- Lies loose in a serving robot's tray, and keeps plates and bowls from sliding when the robot brakes at 1.2 m/s².
- Datum: middle of the tray, front is -y, mm. Tray outline, with corner radii: (±52, -214) R14, (±70, -242) R18, (±202, -236) R62, (±202, 236) R62, (0, 249) R1500.
- The well's flat floor ends 12.6 inside that outline. Its wall leans outward by 15° and is 6 high.
- Four screw wells open in the floor at (±182, ±84.8), 9.7 across. The mat must cover them.
- Load: 10 kg of dishes, some hot from the kitchen.
- Lifted out and washed daily, with grease and detergent.
- 12,000 a year.

Braking at 1.2 m/s² needs a friction of only 0.12, but wet, greasy china on smooth plastic can fall below that. Silicone grips, stands hot plates and detergent, and lies flat by its own weight, so it needs no fixing and lifts out for washing.

The shape is flat, so it is cut from 2 mm sheet with a steel-rule die. At 12,000 a year one simple die pays for itself, and the front recess and the round corners cost nothing extra.

The edge follows the tray's outline 13.5 mm inside it. That leaves 0.9 mm to the foot of the well's wall, enough to drop in without buckling. A much larger gap would fail: the screw wells reach x 186.8, and the mat ends at x 188.5.

With 2 mm of the 6 mm well filled, a 4 mm lip still stops a sliding dish and holds back a small spill.

CAD program (CadQuery, mm):

```python
"""Mat."""

from math import atan2, copysign, tan
import cadquery as cq

TRAY_RIM = 11
TRAY_PLAN = [(52, -214, 14), (70, -242, 18), (202, -236, 62), (202, 236, 62), (0, 249, 1500)]
MAT_T = 2
UP = (0, 0, 1)


def rounded(corners, inset=0):
    """A closed outline from anticlockwise corners (x, y, radius), its edges moved in by inset."""
    points, ends = [cq.Vector(c[0], c[1]) for c in corners], []
    for k, corner in enumerate(corners):
        u, v = (points[k] - points[k - 1]).normalized(), (points[(k + 1) % len(points)] - points[k]).normalized()
        turn = atan2(u.cross(v).z, u.dot(v))
        tip = points[k] + cq.Vector(UP).cross(u + v) * (inset / (1 + u.dot(v)))
        radius = max(corner[2] - inset * copysign(1, turn), 0.5)
        reach = radius * tan(abs(turn) / 2)
        ends.append((tip - u * reach, tip + v * reach))
    outline = cq.Workplane("XY").moveTo(ends[-1][1].x, ends[-1][1].y)
    for start, end in ends:
        outline = outline.lineTo(start.x, start.y).tangentArcPoint((end.x, end.y), relative=False)
    return outline.close()


def whole(half):
    """The corners of a symmetric outline, from its +x half."""
    return [*half, *((-c[0], *c[1:]) for c in half[::-1] if c[0])]


mat = rounded(whole(TRAY_PLAN), inset=TRAY_RIM + 2.5).extrude(MAT_T)

result = mat
```
